Two plastic gears in a steering servo spin on one fixed axle, which is your part. Heights in mm start at the floor of its seat in the case.

The seat is 1.8 deep. The gears occupy 1.8 to 10.6. A socket in the cover starts at 10.8 and ends at 12.2. Their chamfered mouths leave the axle unsupported from 1.65 to 11.1. Seat, socket and gears will be moulded to suit the axle. The lower gear carries a pinion whose teeth have a root circle only 2.1 across, and the axle passes through it.

At stall the upper gear pushes sideways with 39 N at height 8.65 and 15 N at 5.55; take both as acting the same way. The lower gear turns at up to 3,750 rpm. Some grease, some dust. The cover is lowered over the axle blind. Make 200,000 a year.

The small pinion limits the diameter. At 1.2 mm, with 0.03 mm of play, it keeps 0.43 mm of plastic under its teeth; at 1.5 mm it would keep less than 0.3 mm.

Supports at 1.65 and 11.1 make a span of about 9.5 mm. The two loads give about 35 N at the cover and 35 x 2.45 = 86 N·mm under the larger one. Divided by a section modulus of 0.17 mm³ this is about 505 MPa, well within hardened 100Cr6, which also gives the gears a hard, smooth track.

At 12 mm long, the pin stands on the floor of its seat and stops 0.2 mm short of the socket's end, so it cannot hold the cover off. Both ends have a 0.1 mm chamfer, for pressing in and for finding the socket. It is plain hardened and ground wire, with no shoulder or groove to machine.

The part in CadQuery (millimetres):

```python
"""Middle pin."""

import cadquery as cq

MIDDLE_PIN_D = 1.2
MIDDLE_PIN_LENGTH = 12
diameter = MIDDLE_PIN_D
length = MIDDLE_PIN_LENGTH

result = (
    cq.Workplane("XY")
    .circle(diameter / 2)
    .extrude(length)
    .faces("<Z or >Z")
    .edges()
    .chamfer(0.1)
)
```
